- Job: carries a survey drone's satellite receiver and compass above the fuselage, away from the heavy battery currents.
- Below: a flat round seat on the rear hatch, 44 mm across, whose axis leans 15° aft. It has two 3.2 mm holes, 15 mm to each side of its centre, through 7 mm of hatch. Screws can only come from underneath.
- Above: the receiver, a 46 mm disc 11 mm thick, 24 g, bonded by its flat underside square to the same axis. It must sit at least 75 mm from the seat.
- The receiver's cable runs outside, behind the mast.
- Loads: wind at 60 km/h, under 1 N, and 3 g pull-ups.
- Outdoors, dry, 0 to 35 °C; every gram counts.
- 30 a year.

The loads are tiny, so height and low mass decide the shape. A hollow cone 84 mm long tapers from 44 mm, which fills the hatch's seat, to 30 mm under the receiver. Its wall is 1.4 mm.

I print it in PLA, standing on its top. The closed 1.5 mm end lies on the bed and gives the receiver a flat face to bond to. The foot stays open, so nothing needs support inside.

Two bosses, 8 mm wide, stand inside the foot at 15 mm from the centre. Their upper ends slope into the wall at more than 45°, so that they print upside down. Each has a 2.3 mm pilot hole, 9 mm deep, for a 2.9 x 13 tapping screw. After 7 mm of hatch, 6 mm of thread is left to grip.

Two slits, 1.6 mm wide and 62 mm long, open the rear quarters of the wall.

The part in OpenSCAD (millimetres):

```openscad
// Mast.

$fn = 96;

WALL = 0.7;
WEB = 2 * WALL;  // the cone's wall
MAIN_RIB = 1.5;
PILOT_29 = 2.3;
MAST_LENGTH = 84;
MAST_FOOT = 44;
MAST_TOP = 30;
MAST_SCREW_Y = 15;
SIDES = [1, -1];
eps = 0.01;

// The mast's outer radius at a height.
function mast_r(z) = (MAST_FOOT + (MAST_TOP - MAST_FOOT) * z / MAST_LENGTH) / 2;

module room() {
    top = MAST_LENGTH - MAIN_RIB;
    difference() {
        translate([0, 0, -eps])
            cylinder(h = top + eps, r1 = mast_r(-eps) - WEB, r2 = mast_r(top) - WEB);
        for (s = SIDES)  // screw bosses
            rotate([90, 0, 90])
                linear_extrude(height = 8, center = true)
                    polygon([
                        [s * (MAST_SCREW_Y - 4), -1],
                        [s * 24, -1],
                        [s * 24, 28],
                        [s * (MAST_SCREW_Y - 4), 10]
                    ]);
    }
}

module mast() {
    difference() {
        cylinder(h = MAST_LENGTH, d1 = MAST_FOOT, d2 = MAST_TOP);
        room();
        for (s = SIDES)
            translate([0, s * MAST_SCREW_Y, -eps])
                cylinder(h = 9 + eps, d = PILOT_29);
        for (a = [125, 235])  // slits
            rotate([0, 0, a])
                translate([18, 0, 40])
                    cube([14, 1.6, 62], center = true);
    }
}

mast();
```
